- Clamps a vacuum tube's separate sealing insert to an ISO 3669 CF63 port, and turns by hand beforehand so that the bolt holes match.
- From the port face: 114 outside, 17.5 thick, eight 8.4 holes on 92.2. An 82.5 wall centres a copper gasket 82.35 across and 2 thick, half of it below the face.
- The insert is 82.3 outside; its flat back lies 9 deep and reaches out to 79.5.
- Behind the insert run a 63.5 tube and then thin folds 60 across. The ring is slipped over the tube, may slide along the folds, and must not come off past the insert.
- Eight M8 bolts at 20 N m, about 100 kN together.
- Test helium from the rim must reach the gasket.
- Works in air; baked at 250 °C. Yearly need: 600.

An 82.5 recess, 9 deep, does two jobs: its wall centres the gasket and guides the insert with 0.2 play. That leaves a shoulder 8.5 thick. Its 67.5 bore clears the tube by 2 mm all round and still holds the insert. Both bore edges are chamfered 0.8 to ride over the folds.

The shoulder bears on the insert from 69.1 to 79.5, at 82 MPa under 100 kN. The weak spot is rolling, since the bolts pull 9 mm outside the middle of that seat. If the faces never touched, the section through the holes would see about 320 MPa, above annealed yield, so tightening has to be tested.

Two radial grooves, 1 wide and 1.3 deep, pass 0.3 under the gasket's rim for the helium.

I choose 304L, which stands the bake and needs no coating. The ring is turned from hollow bar, with recess and shoulder in one chucking, then drilled and grooved on a mill.

The part in build123d (millimetres):

```python
"""Bolt ring."""

from math import isclose
from build123d import *

FLANGE_D = 114
FLANGE_T = 17.5
BOLT_CIRCLE = 92.2
BOLT_HOLE = 8.4
BOLTS = 8
FIRST_BOLT = 180 / BOLTS
RECESS_D = 82.5
KNIFE_DEPTH = 0.65
RIM_CHAMFER = 0.8
EDGE_BREAK = 0.2
LEAK_W = 1
LEAK_DEPTH = 1.3  # two slots lead test helium under the gasket's rim to the knife edge
RING_BORE = 67.5
SEAT_DEPTH = 9


def round_edges(piece, *places):
    """The circular edges at each (diameter, depth under the face)."""
    return [edge for edge in piece.edges().filter_by(GeomType.CIRCLE) for d, depth in places
            if isclose(edge.radius, d / 2) and isclose(edge.arc_center.Z, -depth)]


def bolting_disc():
    """CF63 disc with bolt holes, the mouth of the gasket recess and leak-check grooves; its face is z = 0."""
    with BuildPart() as disc:
        with BuildSketch():
            Circle(FLANGE_D / 2)
        extrude(amount=-FLANGE_T)
        chamfer(disc.edges().filter_by(GeomType.CIRCLE), RIM_CHAMFER)
        with PolarLocations(BOLT_CIRCLE / 2, BOLTS, FIRST_BOLT):
            Hole(BOLT_HOLE / 2)
        chamfer(disc.edges(Select.LAST).filter_by(GeomType.CIRCLE), EDGE_BREAK)
        with BuildSketch():
            Circle(RECESS_D / 2)
        extrude(amount=-KNIFE_DEPTH, mode=Mode.SUBTRACT)
        chamfer(round_edges(disc, (RECESS_D, 0)), EDGE_BREAK)  # leads the gasket in
        with BuildSketch(), PolarLocations((FLANGE_D + RECESS_D) / 4, 2, 90):
            SlotCenterToCenter((FLANGE_D - RECESS_D) / 2, LEAK_W)
        extrude(amount=-LEAK_DEPTH, mode=Mode.SUBTRACT)
        chamfer(disc.edges().filter_by(Axis.Y).group_by(Axis.Z)[-1], EDGE_BREAK)
    return disc.part


with BuildPart() as ring:
    add(bolting_disc())
    CounterBoreHole(RING_BORE / 2, RECESS_D / 2, SEAT_DEPTH)
    chamfer(round_edges(ring, (RING_BORE, SEAT_DEPTH), (RING_BORE, FLANGE_T)), RIM_CHAMFER)  # rides over the crests

result = ring.part
```
